A glass-filled nylon servo arm is pressed tightly onto a 23-tooth steel spline, 5.8 mm over the teeth and 5.2 mm at the roots. Under the stall torque of 1.18 N m the sloping flanks try to burst the arm's hub. Add a ring round the hub that prevents this.

The hub hangs below the arm, whose underside is the datum. The servo's case begins 4.5 mm lower and is fixed, while the ring turns with the arm. The nylon is moulded into the ring, and the ring must not slide off downwards afterwards. It stays in view, and mud and water reach it. One goes on each of 10,000 servos a year.

Bursting is a hoop load, so a closed metal ring is the direct answer. The torque gives 1,180 / 2.75 = 429 N round the spline. With flanks near 45°, about the same force pushes outwards. Spread round the hub, it pulls the ring with 429 / 2π = 68 N.

A wall of 0.8 mm by 2.9 mm height gives 2.3 mm², so about 30 MPa even if the nylon carries nothing. Brass C360 takes that easily, does not rust and turns quickly from bar.

The 9.0 mm bore leaves 1.6 mm of nylon round the spline, enough for the melt to fill. The outside is 10.6 mm. At 2.9 mm high, the ring stays 1.6 mm clear of the case.

At the lower end the bore widens by 0.3 mm a side at 45°. The nylon fills this flare and locks the ring on. The outer edge there has a 0.1 mm chamfer.

The part in CadQuery (millimetres):

```python
"""Hub ring. Origin: the middle of the end that meets the arm's underside; +z points down, towards the servo's case."""

import cadquery as cq

EDGE = 0.1  # broken edges of small turned pieces
RING_D, RING_BORE, RING_H = 10.6, 9.0, 2.9
RING_KEY = 0.3  # the ring is moulded in, and the hub's end flares into this chamfer

ring = (
    cq.Workplane("XY")
    .circle(RING_D / 2)
    .extrude(RING_H)
    .faces(">Z")
    .edges()
    .chamfer(EDGE)
    .faces(">Z")
    .workplane()
    .hole(RING_BORE)
    .faces(">Z")
    .edges(cq.selectors.RadiusNthSelector(0))
    .chamfer(RING_KEY)
)

result = ring
```
